- Returns an AT5 belt, 25 wide, at the free end of a linear stage.
- Datum: the belt's middle plane on the axis.
- The belt wraps 180°, and its two runs must lie 37 mm apart, land to land.
- Bearings: two 6000 C3 (26 outside, 8 wide; tight seats take up some of the C3 play), outer faces at ±16. Their outer rings turn under a load of fixed direction, so they must not creep.
- The fixed axle has a 14 mm collar between the bearings.
- Flanges: 1 mm steel discs with a 31.1 bore, their inner faces 28 apart.
- Yoke arms stand 35 apart; the yoke's foot lies 23 from the axis.
- Up to 1,637 N and 1,000 rpm; 45 °C when running.
- 500 a year.

Creep of the outer rings is the main risk, so the seats are bored 25.965 to 25.980 mm. With a ring up to 0.009 under 26, that is 0.011 to 0.035 mm tight. From 20 to 45 °C aluminium outgrows steel by 26 × 11×10⁻⁶ × 25 = 0.007 mm, and the loosest pair still grips by 0.004.

The pulley is turned from 6061-T6, 37 mm over the teeth and 32 long, with 24 grooves hobbed 1.3 deep. Over the bearings 4.2 mm of metal remains below the grooves.

Each seat is 8 deep, so the bearings end flush. Between them a web with a 22 mm bore stops both outer rings and clears the axle's collar.

At each end a 31 mm seat takes a flange against the tooth ends. Its edge is then rolled into a 32.4 mm lip, which holds the disc without screws.

CAD program (CadQuery, mm):

```python
"""Idler pulley."""

import math
import cadquery as cq

LEAD_IN = 0.5
FLANK = 25
TEETH, PULLEY_D, PULLEY_W, GROOVE_DEPTH, GROOVE_W = 24, 37, 28, 1.3, 2.7
FLANGE_T = 1
FLANGE_SEAT_D = 31
LIP_D, LIP_T = 32.4, 0.5  # the seat's edge, rolled over the flange
HUB_W = 32
IDLER_WEB_D, IDLER_PRESS = 22, 0.025  # tight seats (within P7): the outer rings turn, and the aluminium grows more than they do when warm
IDLER_BEARING = (10, 26, 8, 15.1)  # 6000 C3


def turned(profile):
    """A solid of revolution about z, through (radius, z)."""
    return cq.Workplane("XZ").polyline(profile).close().revolve(360, (0, 0, 0), (0, 1, 0))


def tooth_corners(width, depth):
    """A belt tooth or its groove: (along, down from the land)."""
    root = width / 2 + depth * math.tan(math.radians(FLANK))
    return [(-root, 0), (-width / 2, depth), (width / 2, depth), (root, 0)]


def pulley_profile(rolled):
    """One end of a pulley's outside, from its teeth to its end face. Rolling turns the seat's edge into a lip of the same volume."""
    seat, lip, face, end = FLANGE_SEAT_D / 2, LIP_D / 2, PULLEY_W / 2 + FLANGE_T, HUB_W / 2
    root = math.sqrt(((end - face) * seat ** 2 - LIP_T * lip ** 2) / (end - face - LIP_T))
    edge = [(seat, face), (lip, face), (lip, face + LIP_T), (root, face + LIP_T), (root, end)] if rolled else [(seat, end)]
    return [(PULLEY_D / 2, PULLEY_W / 2), (seat, PULLEY_W / 2), *edge]


def mirrored(profile):
    return [(r, -z) for r, z in profile]


def both_ends(half):
    return half + mirrored(half)[::-1]


def cut_teeth(pulley):
    """Hobs the AT5 grooves into the pulley."""
    corners = [(PULLEY_D / 2 + 1 - v, u) for u, v in tooth_corners(GROOVE_W, GROOVE_DEPTH + 1)]
    groove = cq.Workplane("XY").polyline(corners).close().extrude(PULLEY_W / 2, both=True).val()
    grooves = cq.Workplane("XY").polarArray(0, 0, 360, TEETH).eachpoint(lambda loc: groove.moved(loc))
    return pulley.cut(grooves)


def idler_pulley_profile(rolled):
    r, face, floor = (IDLER_BEARING[1] - IDLER_PRESS) / 2, HUB_W / 2, HUB_W / 2 - IDLER_BEARING[2]
    return pulley_profile(rolled) + [(r + LEAD_IN, face), (r, face - LEAD_IN), (r, floor), (IDLER_WEB_D / 2, floor)]


rolled = True

pulley = turned(both_ends(idler_pulley_profile(rolled)))

result = cut_teeth(pulley)
```
